The drum is the turning half of an outer-rotor wheel motor: magnets inside, tyre outside. Datum: tyre's mid-plane on the axis, outboard positive, mm.

Requirements:
- Magnet ring, 117.9 outside and 22 long, centred at 0, bonded in.
- Stator windings reach radius 50 and end at 13.5; they stand still.
- Outer bearing 28 × 8, from 14.5 to 22.5, pressed in. The axle ends at 22. No water may enter from outboard.
- Tyre: bore 132 as moulded, 31.6 long at the bore, from −15.3 to 16.3. It must not creep or walk off.
- A cover closes the inboard side at −15. It has a 117.95 spigot, 3 long, six M3 screws on a 126 circle, and a 142 flange that holds the tyre's inboard edge.
- Radial load 290 N; torque 15 N m at peak.
- 1,000 a year.

Magnets and bearing must run true to each other, because the motor's air gap depends on both. So I turn the drum from 6061-T6 bar and cut the magnet seat and bearing seat in one chucking. A casting would need the same cuts, plus a tool.

The rim is 134 mm, which stretches the 132 mm tyre by 2 mm. A 142 mm flange stands at its outboard end. Between this flange and the cover there are 31 mm for 31.6 mm of rubber, so the tyre is also pinched.

Inside, the magnets slide into a 118 mm bore against a shoulder at 11. The floor lies at 14.5, 1 mm clear of the windings, and is 4.5 mm thick. The bearing seat is 27.98 mm for a press fit. Beyond it the boss is closed by 2.5 mm of metal, so no outer seal is needed.

The rim wall is 8 mm thick, so the six M3 threads, 8 mm deep, keep 2.5 mm of metal on each side.

The part in build123d (millimetres):

```python
"""Hub drum."""

from math import cos, radians, sin
from build123d import *

DRUM_D, DRUM_Z, DRUM_FLOOR, MAGNET_D, MAGNET_W = 134, (-15, 19), 14.5, 118, 22
FLANGE_D = 142
FLANGE_T = 3
COVER_SCREW_R = 63
COVER_SCREWS = 6
OUTER_BEARING = (12, 28, 8)
CUT = Mode.SUBTRACT
ON_BASE = (Align.CENTER, Align.CENTER, Align.MIN)


def circle_of(radius, count, start=0):
    return [(radius * cos(radians(start + 360 * k / count)), radius * sin(radians(start + 360 * k / count))) for k in range(count)]


def pins(d, places, start, end, plane=Plane.XY, mode=Mode.ADD):
    with Locations(*[plane.location * Pos(u, v, min(start, end)) for u, v in places]):
        Cylinder(d / 2, abs(end - start), align=ON_BASE, mode=mode)


def holes(d, places, start, end, plane=Plane.XY):
    pins(d, places, start, end, plane, CUT)


def outline(points, plane=Plane.XY):
    """A polygon; a third number rounds that corner."""
    with BuildSketch(plane) as shape:
        turn = sum(a[0] * b[1] - b[0] * a[1] for a, b in zip(points, [*points[1:], points[0]]))
        Polygon(*[p[:2] for p in (points if turn > 0 else points[::-1])], align=None)
        for p in points:
            if len(p) > 2:
                fillet(shape.vertices().sort_by_distance((*p[:2], 0))[0], p[2])
    return shape.sketch


def turned(points, mode=Mode.ADD):
    revolve(outline(points, Plane.XZ), Axis.Z, mode=mode)


def tapped(d, pitch, places, face, way, thread, drilled):
    """Blind threads from the face at that z, along way (1 or -1)."""
    holes(d, places, face, face + way * thread)
    holes(d - pitch, places, face, face + way * drilled)


HUB_END = DRUM_FLOOR + OUTER_BEARING[2] + 3.5
DRUM_SEAT_R = OUTER_BEARING[1] / 2 - 0.01
RIM_END = DRUM_Z[1] - FLANGE_T
DRUM_OUTSIDE = [(DRUM_D / 2 - 1, DRUM_Z[0]), (DRUM_D / 2, DRUM_Z[0] + 2), (DRUM_D / 2, RIM_END), (FLANGE_D / 2 - 0.5, RIM_END), (FLANGE_D / 2, RIM_END + 0.5), (FLANGE_D / 2, DRUM_Z[1] - 0.5), (FLANGE_D / 2 - 0.5, DRUM_Z[1]),
                (26, DRUM_Z[1]), (19, HUB_END), (0, HUB_END)]  # the rim is knurled
DRUM_INSIDE = [(MAGNET_D / 2 + 0.5, DRUM_Z[0]), (MAGNET_D / 2, DRUM_Z[0] + 0.5), (MAGNET_D / 2, MAGNET_W / 2), (55, MAGNET_W / 2), (55, DRUM_FLOOR), (DRUM_SEAT_R + 0.5, DRUM_FLOOR), (DRUM_SEAT_R, DRUM_FLOOR + 0.5),
               (DRUM_SEAT_R, DRUM_FLOOR + OUTER_BEARING[2]), (11, DRUM_FLOOR + OUTER_BEARING[2]), (11, HUB_END - 2.5), (0, HUB_END - 2.5)]
COVER_THREAD, COVER_DRILL = 8, 11
COVER_HOLES = circle_of(COVER_SCREW_R, COVER_SCREWS)

with BuildPart() as part:
    turned(DRUM_OUTSIDE + DRUM_INSIDE[::-1])
    tapped(3, 0.5, COVER_HOLES, DRUM_Z[0], 1, COVER_THREAD, COVER_DRILL)

result = part.part
```
